- One of two contacts on the back of a floor robot; a sprung contact in the dock rubs on it at every docking.
- It carries 1 A at 20 V.
- It sits on a plastic pad, 16.7 mm wide and 12.7 mm high in front, and may not overhang it.
- Two slots go through the pad, with centres 12.48 mm apart across the width. Each is 1.6 mm wide and 5.08 mm high in front. The wall behind is curved, so one slot is 4.9 mm deep and narrows to 4.98 mm in height, the other 7.3 mm and 4.93 mm.
- A lead is joined to it behind the pad, where it must also be locked.
- Damp air: a water tank slides in just below.
- 400,000 a year, fitted by hand without loose fasteners.

The contact must conduct, resist rubbing and damp, and fix itself in two slots. A stamped strip does all of it. Brass C260 bends well and carries the current easily: one leg of 5 x 0.5 mm has 2.5 mm², so 1 A is 0.4 A/mm². Nickel plating after stamping protects the face and the cut edges.

The face is 10 x 10 mm with 1 mm corners. From its sides two legs, 5 mm wide, bend back round an inside radius of 0.5 mm, once the sheet's thickness. They stand 14 mm apart over their outsides, which fits the slots' outer edges.

Each slot narrows to just under the leg's 5 mm, so the plate grips as it is pushed home. The legs are 9 mm long. One stands out 4.1 mm behind its slot, enough to twist over as a lock and to take the lead; the other stands out only 1.7 mm.

At 400,000 a year a progressive die pays.

The part in OpenSCAD (millimetres):

```openscad
// Charging plate. A face with two legs bent back, which are pressed through the pad's slots. The pad's front is z = 0, and z points out of it.

$fn = 96;
eps = 0.01;

PLATE_W = 14;
PLATE_H = 10;
PLATE_T = 0.5;
PLATE_LEG = 9;

bend = 0.5;

module centred(width, height, radius) {
    offset(r = radius)
        square([width - 2 * radius, height - 2 * radius], center = true);
}

// An upright outline with its two top corners rounded.
module arch(width, bottom, top, radius) {
    hull() {
        for (side = [-1, 1])
            translate([side * (width / 2 - radius), top - radius])
                circle(radius);
        translate([-width / 2, bottom])
            square([width, top - radius - bottom]);
    }
}

module section() {
    difference() {
        arch(PLATE_W, -PLATE_LEG, PLATE_T, bend + PLATE_T);
        arch(PLATE_W - 2 * PLATE_T, -PLATE_LEG - eps, 0, bend);
    }
}

union() {
    rotate([90, 0, 0])
        linear_extrude(5, center = true)
            section();
    linear_extrude(PLATE_T)
        centred(PLATE_W - 4, PLATE_H, 1);
}
```
